Design the rigid centre of a field robot's wheel, 60 mm wide. Heights are measured outward from the hub's face, at 0.

- Hub: a 32 mm flange with four M4 screws on a 24 mm circle, at 45° to the first key. The 10 mm axle runs on 15 mm into the wheel. The screws must not slacken with time.
- Tyre: two rings side by side, each 29.8 mm wide with a 167.3 mm bore. Each has six equally spaced keys, 9.6 mm wide. They stand 1.4 mm inward at the ring's edges and 3.4 mm from 1.5 mm inside each edge. The rings must be replaceable and held without glue.
- Lid: a 1.2 mm disc from 0 to 1.2, with three 2.2 mm tapping screws at radius 76 mm, in line with every second key, and 11 mm holes round the hub's screws.
- Loads: 120 N radially, 12.8 N m.
- Soil and dust. Four a year.

I print a drum in PLA, 167 mm across, with its closed outer face on the bed. The face is 1.2 mm thick; the rim and six ribs are 1.5 mm.

The keyways hold the tyre. They are 10 mm wide and 3.5 mm deep inside, but only 1.5 mm deep through the face. The rings slide in from the hub side, their tall keys stop behind the face, and the lid shuts them in. Each of the six keyways carries 12.8 / (6 × 0.082) = 26 N.

Round each hub screw a 10 mm boss passes the lid and ends level with the hub's face. It takes an 8 mm brass insert, which the screw draws against the flange, metal to metal.

The lid's three screw bosses grow out of the ribs on a slope, so they print without support. The bore is 10.3 mm for the axle.

The model, in FreeCAD:

```python
"""Wheel core. A ribbed drum, closed on the outer face; z = 0 is the hub's face. Its keyways clock the tyres and take their torque."""

import FreeCAD as App
import Part
from FreeCAD import Vector
from math import cos, radians, sin

WHEEL_W = 60
PILOT = {2.2: 1.7, 2.9: 2.3}  # holes for tapping screws
CORE_D, CORE_SKIN, CORE_RIM, CORE_RIB, CORE_RIBS = 167, 1.2, 1.5, 1.5, 6
KEY_W, KEY_H, KEYS = 10, 1.5, 6
KEY_DEEP = 3.5
INSERT_D, INSERT_L, INSERT_BOSS, CORE_NAVE, FACE_HOLE_DEEP, LID_SCREW_R, LID_BOSS = 5, 8, 10, 28, 5, 76, 6
LID_BOSS_L = 10  # beyond it a boss runs out into its rib
SHAFT_D = 10
CROSS_PIN_D = 4  # spring pin that carries the torque from the axle to the wheel's hub
SHEAR_PIN_D = 2  # pin of another hub on the robot; it doesn't shape this part
HUB_PCD = 24
HUBS = {"Hub": (6, 4, SHEAR_PIN_D, 6.5), "Wheel hub": (4, 4.2, CROSS_PIN_D, 7.75)}  # number and size of the flange's holes; size and place of the pin
Z = Vector(0, 0, 1)


def polar(r, angle):
    return r * cos(radians(angle)), r * sin(radians(angle))


def around(shape, count):
    """Copies of a shape, evenly spaced about the axle."""
    return [shape.rotated(Vector(0, 0, 0), Z, k * 360 / count) for k in range(count)]


def block(x, length, width, z, height):
    """A box that starts at x and z and is centred on y = 0."""
    return Part.makeBox(length, width, height, Vector(x, -width / 2, z))


def bosses(spots, way, d, length):
    """Round bosses that start at the spots."""
    return [Part.makeCylinder(d / 2, length, Vector(*spot), way) for spot in spots]


def holes(spots, way, d, depth):
    return bosses(spots, way, d, depth)


def lead_ins(spots, way, d, size=0.5):
    """Chamfers at the mouths of holes."""
    return [Part.makeCone(d / 2 + size, d / 2 - size, 2 * size, Vector(*spot), way) for spot in spots]


def on_z(spots, z):
    return [(x, y, z) for x, y in spots]


HUB_HOLES = {name: [polar(HUB_PCD / 2, (k + 0.5) * 360 / count) for k in range(count)] for name, (count, *_) in HUBS.items()}
WHEEL_SCREWS = HUB_HOLES["Wheel hub"]
LID_SCREWS = [polar(LID_SCREW_R, 120 * k) for k in range(3)]


def keyways(depth, length):
    return around(block(CORE_D / 2 - depth, 2 * depth, KEY_W, 0, length), KEYS)


r = CORE_D / 2
height = WHEEL_W - CORE_SKIN

# rim and outer face
drum = Part.makeCylinder(r, height, Vector(0, 0, CORE_SKIN))
drum = drum.cut(Part.makeCylinder(r - CORE_RIM, height - CORE_SKIN, Vector(0, 0, CORE_SKIN)))

# ribs, walls of the keyways and nave
added = around(block(6.5, r - 7, CORE_RIB, CORE_SKIN, height), CORE_RIBS)
added += around(block(r - KEY_DEEP - CORE_RIM, KEY_DEEP, KEY_W + 2 * CORE_RIM, CORE_SKIN, height), KEYS)
added.append(block(-CORE_NAVE / 2, CORE_NAVE, CORE_NAVE, CORE_SKIN, height))

# bosses of the lid's screws
half = [(LID_BOSS / 2, CORE_SKIN), (LID_BOSS / 2, LID_BOSS_L), (CORE_RIB / 2, LID_BOSS_L + LID_BOSS / 2)]
outline = half + [(-u, v) for u, v in reversed(half)]
points = [Vector(LID_SCREW_R - LID_BOSS / 2, u, v) for u, v in outline]
lid_boss = Part.Face(Part.makePolygon(points + points[:1])).extrude(Vector(LID_BOSS, 0, 0))
added += around(lid_boss, len(LID_SCREWS))

added += bosses(on_z(WHEEL_SCREWS, 0), Z, INSERT_BOSS, CORE_SKIN)
part = drum.multiFuse(added).removeSplitter()

for tools in (
    keyways(KEY_H, WHEEL_W),
    keyways(KEY_DEEP, WHEEL_W - CORE_SKIN),
    holes([(0, 0, 0)], Z, SHAFT_D + 0.3, WHEEL_W),
    holes(on_z(WHEEL_SCREWS, WHEEL_W), -Z, 4.2, FACE_HOLE_DEEP),
    holes(on_z(WHEEL_SCREWS, 0), Z, INSERT_D, INSERT_L + 1),
    holes(on_z(LID_SCREWS, CORE_SKIN), Z, PILOT[2.2], 7),
    lead_ins([(0, 0, CORE_SKIN)], Z, SHAFT_D + 0.3),
):
    part = part.cut(tools)

result = part.removeSplitter()
Part.show(result)
```
